Cross members tie together the two sides of a conveyor that takes a belt round a 90° corner, and they carry the rails under the belt. One design must serve every place. Sizes count from the middle of the member's axis.
- Ends: a flat plate, 8 mm thick, stands 207 mm away on each side. It has a 9 mm hole on the axis, countersunk on its far face.
- Top: three rails, 20 mm wide, cross at -115, 0 and +115 mm, with their undersides 20 mm above the axis. They come with M6 hammer nuts for 10 mm slots, 19 mm long and 5.5 mm thick.
- Room: the plates' other screw heads start 23.5 mm to each side of the axis. The returning belt passes 45 mm below it.
- Load: 175 N downward through the rails.
- Dry, dusty halls, 5 to 35 °C.
- 2,000 a year.

The member has to span 414 mm, take slot nuts on top and accept one screw in each end. At 2,000 a year a die pays, so it is extruded in 6063-T6, sawn and anodised. The die then gives the slot and the screw core along the whole length.

The section is 40 mm square, which puts its top at the rails' height and leaves 3.5 mm to the screw heads on each side. The slot is 10.2 mm at the mouth and 20 mm wide inside, so a 19 mm nut can turn. A second slot below makes the section symmetrical, and the member fits either way up.

The core is extruded at 6.8 mm, the tapping size for M8, and needs no drilling. It is tapped 22 mm deep, enough for an M8 x 25 through the 8 mm plate.

Two voids save metal and leave side walls of 2.5 mm. With all 175 N at mid-span the moment is 175 × 414/4 = 18,100 N mm. Those two walls alone would see 18,100/1,333 = 14 MPa.

The part in CadQuery (millimetres):

```python
"""Cross member."""

import cadquery as cq

FRAME_W = 470
SLOT_MOUTH, SLOT_LIP, SLOT_DEPTH, SLOT_ROOM, SLOT_FLOOR = 10.2, 6, 13, 20, 11
M8_CORE = 6.8
PROFILE_W = 20
BEAM, BEAM_TAP = 40, 22
CROSS_PLATE_T = 8
BEAM_L = FRAME_W - 2 * (PROFILE_W + CROSS_PLATE_T)


def mirrored(points):
    """A closed outline from its half above the x axis."""
    return [*points, *((x, -y) for x, y in reversed(points))]


# Slot B10, with its mouth at the origin and its floor toward +x of its plane
knee = SLOT_DEPTH - (SLOT_ROOM - SLOT_FLOOR) / 2
slots = (
    cq.Workplane(cq.Plane(origin=(0, 0, BEAM / 2), xDir=(0, 0, -1), normal=(0, -1, 0)))
    .polyline(mirrored([(0, SLOT_MOUTH / 2), (SLOT_LIP, SLOT_MOUTH / 2), (SLOT_LIP, SLOT_ROOM / 2), (knee, SLOT_ROOM / 2), (SLOT_DEPTH, SLOT_FLOOR / 2)]))
    .close()
    .extrude(BEAM_L / 2, both=True)
    .mirror("XY", union=True)
)

voids = (
    cq.Workplane("XZ")
    .polyline(mirrored([(6.5, 4.5), (12.5, 10.5), (12.5, 17.5), (17.5, 17.5)]))
    .close()
    .extrude(BEAM_L / 2, both=True)
    .mirror("YZ", union=True)
)

# Cross member, with slots above and below and a void at each side of the core
beam = (
    cq.Workplane("XZ")
    .rect(BEAM, BEAM)
    .extrude(BEAM_L / 2, both=True)
    .edges("|Y")
    .fillet(2)
    .cut(slots)
    .cut(voids)
)
beam = beam.faces(">Y").workplane(origin=(0, 0, 0)).hole(M8_CORE)
for end in (">Y", "<Y"):
    beam = beam.faces(end).workplane(origin=(0, 0, 0)).hole(8, BEAM_TAP)

result = beam
```
